- The load bed of a two-wheeled trolley for a pool robot.
- Datum: the wheel axle's middle; x backward, y across, z up, in mm. The bed's top is at z -60.
- It hangs from two upright tubes, 28 across, at x -26.5, y ±195. M6 bolts pass through them sideways at z -34 and 14.
- Two rails, 272 long and 46 wide, lie on it, centred on x -260, y ±178, with M6 screws at x -357.5 and -162.5, y ±186.
- Load: 200 N, centred about 280 ahead of the axle. While wheeled, nothing supports the front.
- The robot's front rollers and tracks, 84 across, have their axis 102 to 110 ahead of the axle and 9 below it.
- The front edge is laid on the pool's curb.
- Water must run off. Chlorine.
- 500 a year.

Wheeled along, the bed is a cantilever: 200 N at 0.2 m from the bends is 40 N m. One sheet of 5 mm stainless does it, laser-cut, with a cheek folded up on each side and bolted to the tubes. There is no weld at the most loaded place.

Across the 320 mm neck the mean stress is only 30 MPa, but the load has to turn into the cheeks at the corners. The bend reliefs there are rounded at 10 mm. Even so I estimate 190 MPa against a yield of 240, and 6 mm of sag in front, both still to be tested. In 4 mm sheet the stress would be near 300.

The bed is 412 wide under the rails and narrows toward the tubes. The cheeks' front edges are cut back, about 3 mm clear of the robot's rollers at the closest.

A front lip, folded down by 10 degrees, rests on the curb. A ring of six slots drains the middle.

The part in FreeCAD (millimetres):

```python
"""Platform. x and y are measured from the wheel axle's middle, but z = 0 is the bed's underside, 65 below the axle."""

import math

import FreeCAD as App
import Part
from FreeCAD import Vector

BEAM = 25
FRAME_D = 28
FRAME_Y = 195
FRAME_X = -(BEAM + FRAME_D) / 2
PLATFORM_Z, PLATFORM_T, PLATFORM_Y, PLATFORM_X, PLATFORM_WAIST = -60, 5, 206, (-412, -14), -118  # it carries the robot as a cantilever
LIP_L, LIP_DROP, CHEEK_X, CHEEK_TOP, CHEEK_BOLTS = 58, 10, -72, 24, (-34, 14)
CHEEK_EDGE = [(8, CHEEK_X), (36, -55)]  # height and x: cut back to clear the robot's roller
CHEEK_RELIEF, CHEEK_RELIEF_R = (16, 11), 10  # length, depth and radius of the bend relief, where the load passes into a cheek
DRAIN_AT, DRAIN_D, DRAINS = -229, 196, 6
RAIL_X = -260
RAIL_Y = 178
RAIL_SCREWS = 195
RAIL_SCREW_Y = 8
SIDES = (-1, 1)


def both_sides(half):
    """An outline that is symmetric about x, from its half at +y."""
    return half + [(x, -y, *r) for x, y, *r in reversed(half)]


def outline(points):
    """A wire through the points; a point's third value rounds that corner."""
    corners = [Vector(point[0], point[1], 0) for point in points]
    arcs, ends = [], []
    for i, point in enumerate(points):
        corner = corners[i]
        if len(point) < 3:
            arcs.append(None)
            ends.append((corner, corner))
            continue
        r = point[2]
        back = (corners[i - 1] - corner).normalize()
        ahead = (corners[(i + 1) % len(corners)] - corner).normalize()
        half = back.getAngle(ahead) / 2
        reach = r / math.tan(half)
        start, end = corner + back * reach, corner + ahead * reach
        middle = corner + (back + ahead).normalize() * (r / math.sin(half) - r)
        arcs.append(Part.Arc(start, middle, end).toShape())
        ends.append((start, end))
    edges = []
    for i, arc in enumerate(arcs):
        if arc:
            edges.append(arc)
        edges.append(Part.LineSegment(ends[i][1], ends[(i + 1) % len(ends)][0]).toShape())
    return Part.Wire(edges)


def circle(x, y, d):
    return Part.Wire(Part.Circle(Vector(x, y, 0), Vector(0, 0, 1), d / 2).toShape())


def slot_arc(x, r, start, end, width):
    """A slot with round ends, along an arc about (x, 0)."""
    def polar(radius, angle):
        return Vector(radius * math.cos(math.radians(angle)), radius * math.sin(math.radians(angle)), 0)

    centre, w, middle = Vector(x, 0, 0), width / 2, (start + end) / 2
    arcs = [
        (polar(r + w, start), polar(r + w, middle), polar(r + w, end)),
        (polar(r + w, end), polar(r, end) + polar(w, end + 90), polar(r - w, end)),
        (polar(r - w, end), polar(r - w, middle), polar(r - w, start)),
        (polar(r - w, start), polar(r, start) + polar(w, start - 90), polar(r + w, start)),
    ]
    return Part.Wire([Part.Arc(*[centre + p for p in arc]).toShape() for arc in arcs])


def folded(base, flanges, t):
    """Sheet from z = 0 to t, with bends of inside radius t. A flange is (root, heading, angle, from, to, sketch):
    the bend starts at the root and runs from..to to the left of the heading; the sketch's x starts where the bend ends."""
    parts = []
    for root, heading, angle, low, high, sketch in flanges:
        centre = Vector(0, 0, 2 * t if angle > 0 else -t)
        axis = Vector(0, -1 if angle > 0 else 1, 0)
        corners = [(low, 0), (high, 0), (high, t), (low, t), (low, 0)]
        section = Part.Face(Part.makePolygon([Vector(0, y, z) for y, z in corners]))
        bend = section.revolve(centre, axis, abs(angle))
        flange = sketch.extrude(Vector(0, 0, t)).rotated(centre, axis, abs(angle))
        for shape in (bend, flange):
            parts.append(shape.rotated(Vector(0, 0, 0), Vector(0, 0, 1), heading).translated(Vector(root[0], root[1], 0)))
    return base.extrude(Vector(0, 0, t)).multiFuse(parts).removeSplitter()


def tab(points, r, holes=()):
    """A flange's outline, whose free corners are rounded, with holes (x, y, d)."""
    edge = outline([(x, y, r) if x > 1 else (x, y) for x, y in points])
    return Part.makeFace([edge] + [circle(*hole) for hole in holes], "Part::FaceMakerBullseye")


RAIL_BOLTS = [(RAIL_X + end * RAIL_SCREWS / 2, side * (RAIL_Y + RAIL_SCREW_Y)) for end in SIDES for side in SIDES]


def platform_sheet():
    t, (front, rear) = PLATFORM_T, PLATFORM_X
    root, (long, deep) = FRAME_Y - FRAME_D / 2 - 2 * t, CHEEK_RELIEF
    r = CHEEK_RELIEF_R
    wires = [outline(both_sides([(front, PLATFORM_Y), (PLATFORM_WAIST, PLATFORM_Y, r), (CHEEK_X - long, root - deep, r), (CHEEK_X, root - deep, r), (CHEEK_X, root), (rear, root)]))]
    for x, y in RAIL_BOLTS + [(-369, 0), (-45, 82), (-45, -82)]:
        wires.append(circle(x, y, 6.6))
    for k in range(DRAINS):  # a ring of slots drains the plate
        wires.append(slot_arc(DRAIN_AT, DRAIN_D / 2, k * 360 / DRAINS + 4, (k + 1) * 360 / DRAINS - 4, 4))
    base = Part.makeFace(wires, "Part::FaceMakerBullseye")
    flanges = [((front, 0), 180, -LIP_DROP, -PLATFORM_Y, PLATFORM_Y, tab([(0, -PLATFORM_Y), (LIP_L, -PLATFORM_Y), (LIP_L, PLATFORM_Y), (0, PLATFORM_Y)], 14, [(32, side * 126, 5) for side in SIDES]))]
    for side in SIDES:
        up = -PLATFORM_Z - t
        cheek = tab([(0, -side * CHEEK_X), *[(z, -side * x) for z, x in CHEEK_EDGE], (CHEEK_TOP + up, -side * (FRAME_X - 16)), (CHEEK_TOP + up, -side * rear), (0, -side * rear)], 5, [(z + up, -side * FRAME_X, 6.6) for z in CHEEK_BOLTS])
        flanges.append(((0, side * root), 90 * side, 90, *sorted((-side * CHEEK_X, -side * rear)), cheek))
    return base, flanges, t


result = folded(*platform_sheet())
Part.show(result)
```
